All the 35 mm joints of a felling head turn on the same plain bearing, two to a joint and twelve to a head, which makes 720 a year. The pin is hardened and ground to 34.95 mm and stands still. The bearing is pressed into a 42 mm seat, at least 37 mm deep, in the end of a steel tube of at least 56 mm outside diameter. Between the tube's end and the next plate there is 3 mm for a thrust face plus up to 1 mm of float. The worst joint presses with 45 kN while it swings slowly through up to 105°. Grease comes through the tube's wall from a nipple, and nobody will line the bearing up with it when pressing it in. In the arms its hole is 5 or 6 mm wide and centred 13 or 22 mm from the tube's end; in the two joints that the head hangs on it opens midway between the bearings. Mud and water are always about.

Slow swinging under high load, with dirt and grease, suits phosphor bronze on a hardened pin. The bush is turned from hollow bar, 35 mm long below a 3 mm flange of 56 mm diameter that takes the end thrust. Less groove and chamfers, about 34 mm carries, so 45 kN gives 45,000 / (35 x 34) = 38 MPa. That is high, but acceptable for a greased joint that only swings.

The outside is 42.06 mm, a 0.06 mm press fit. The bore is made 35.06 mm because it closes in by about as much, which leaves 0.05 mm on the pin.

A groove 9 mm wide runs right round the outside and one 3 mm wide round the inside, joined by a 2.5 mm hole. Grease therefore gets through however the bush is turned. The outside groove lies 13 to 22 mm from the tube's end, so half of each grease hole in the arms opens into it. In the two joints that the head hangs on, the grease fills the space between the bushes and enters along the pin. The leading end is tapered to start it in the seat.

The model, in FreeCAD:

```python
"""Post bush."""

import FreeCAD as App
import Part
from FreeCAD import Vector

GRIP = 0.0015  # a bush's interference, as a part of its diameter; its bore closes in by as much
LEAD_IN = 0.5  # chamfer at the mouth of a reamed hole
FLANGE_T, GREASE_GROOVE = 3, (9, 3, 0.75)  # width of the groove outside and inside, and its depth
POST_BUSH = (35, 42, 35, 56)


def turned(*outline):
    """A body of revolution about z from its outline: (diameter, z)."""
    points = [Vector(d / 2, 0, z) for d, z in outline]
    section = Part.Face(Part.makePolygon(points + points[:1]))
    return section.revolve(Vector(0, 0, 0), Vector(0, 0, 1), 360)


def bush(hole, outside, length, flange):
    """The flange stands on z = 0 and is the thrust face. Two ring grooves and a cross hole pass grease, however the bush is turned."""
    grip, middle, (wide, narrow, deep) = round(GRIP * outside, 2), -length / 2, GREASE_GROOVE
    part = turned((hole + 2 * LEAD_IN, FLANGE_T), (flange, FLANGE_T), (flange, 0), (outside + grip, 0), (outside + grip, 1.5 - length), (outside - 1, -length),
                  (hole + 2 * LEAD_IN, -length), (hole + grip, LEAD_IN - length), (hole + grip, FLANGE_T - LEAD_IN))
    for small, large, width in ((outside - 2 * deep, flange, wide), (0, hole + 2 * deep, narrow)):
        part = part.cut(turned((small, middle - width / 2), (large, middle - width / 2), (large, middle + width / 2), (small, middle + width / 2)))
    return part.cut(Part.makeCylinder((narrow - 0.5) / 2, 8, Vector(outside / 2, 0, middle), Vector(-1, 0, 0)))


result = bush(*POST_BUSH)
Part.show(result)
```
